- Holds a nine-way D-sub socket on the side of a prosthetic shank and shelters its soldered wires.
- Datum: the socket's mounting face, which looks backward. Its two M3 jack posts are 25 mm apart; its rear body is 18 × 9.5 mm, and the solder cups reach 7 mm in.
- It bolts to the flat outer face of a vertical side bar. Two M3 threads in the bar are 21 mm apart, up and down, on a line 21 mm ahead of the datum. The bar's rear edge is 13 mm ahead of the datum.
- Leg wires leave forward through a sleeve grommet for a 9 mm hole.
- Room: 20 mm outward from the bar.
- Someone may tug the cable with 100 N. Indoor use, sweat.
- Yearly need: five.

The socket sits 13 mm behind the bar that carries it, so its holder must be a stiff overhanging body. I mill it from 6061-T6 in three set-ups.

The block is 32 × 15 × 27 mm. A pocket 19.5 × 11 mm and 13 mm deep takes the socket's rear and leaves 6 mm behind the solder cups for wires to bend. A 9 mm hole continues forward for the grommet.

The M3 threads for the jack posts are 7 mm deep, beside the pocket. The mounting screws cross the block 21 mm from the socket face, beyond pocket and posts. Their heads lie in counterbores 5.5 mm deep, so nothing stands out to catch clothing. The outer face also has a shallow 22 × 12 mm panel, 0.5 mm deep.

CAD program (build123d, mm):

```python
"""Connector block. Origin in the middle of the socket's mounting face: x up the limb, y outward from the bar, z backward."""

from build123d import *

PITCH = {2: 0.4, 2.5: 0.45, 3: 0.5, 4: 0.7, 5: 0.8, 6: 1, 8: 1.25, 10: 1.5}
CLEAR = {2: 2.4, 2.5: 2.9, 3: 3.4, 4: 4.5, 5: 5.5, 6: 6.6, 10: 11}
PORT_SIZE = (32, 15, 27)
PORT_SCREWS = (10.5, -21)
PORT_PANEL, PORT_PANEL_DEPTH = (-11, 11, -16, -4), 0.5  # sunk into its outer face
PORT_POCKET, PORT_POCKET_R, PORT_WIRE_D, PORT_SINK = (19.5, 11, 13), 2.6, 9, 5.5
DSUB_PITCH = 25
DOWN = (Align.CENTER, Align.CENTER, Align.MAX)


def facing(point, way):
    """A place whose z points along way."""
    return Plane(point, z_dir=way).location


def on_side(y, points, side):
    """Places (x, z) on a side face at distance y from the middle, looking outward."""
    return [facing((x, side * y, z), (0, side, 0)) for x, z in points]


def side_plane(y):
    """Sketch plane at y, along the block's x and z; it extrudes toward -y, which is toward the bar."""
    return Plane.XZ.offset(-y)


def slab(plane, x0, x1, y0, y1, r=0):
    with BuildSketch(plane) as sketch:
        with Locations(((x0 + x1) / 2, (y0 + y1) / 2)):
            RectangleRounded(x1 - x0, y1 - y0, r) if r else Rectangle(x1 - x0, y1 - y0)
    return sketch.sketch


def plate(z, x, y, r=0):
    return slab(Plane.XY.offset(z), -x / 2, x / 2, -y / 2, y / 2, r)


def drilled(d, depth):
    Cylinder(d / 2, depth, align=DOWN, mode=Mode.SUBTRACT)


def tapped(d, depth):
    """A blind thread, with its core hole two pitches deeper."""
    drilled(d, depth)
    drilled(d - PITCH[d], depth + 2 * PITCH[d])


def port_screw_places():
    return on_side(PORT_SIZE[1] / 2, [(s * PORT_SCREWS[0], PORT_SCREWS[1]) for s in (1, -1)], 1)


def port_panel():
    return slab(side_plane(PORT_SIZE[1] / 2), *PORT_PANEL, PORT_POCKET_R)


with BuildPart() as block:
    extrude(plate(0, *PORT_SIZE[:2], 1.5), -PORT_SIZE[2])
    extrude(plate(0, *PORT_POCKET[:2], PORT_POCKET_R), -PORT_POCKET[2], mode=Mode.SUBTRACT)
    extrude(port_panel(), PORT_PANEL_DEPTH, mode=Mode.SUBTRACT)
    drilled(PORT_WIRE_D, PORT_SIZE[2])
    with Locations((DSUB_PITCH / 2, 0), (-DSUB_PITCH / 2, 0)):
        tapped(3, 7)
    with Locations(*port_screw_places()):
        drilled(CLEAR[3], PORT_SIZE[1])
        drilled(6, PORT_SINK)

result = block.part
```
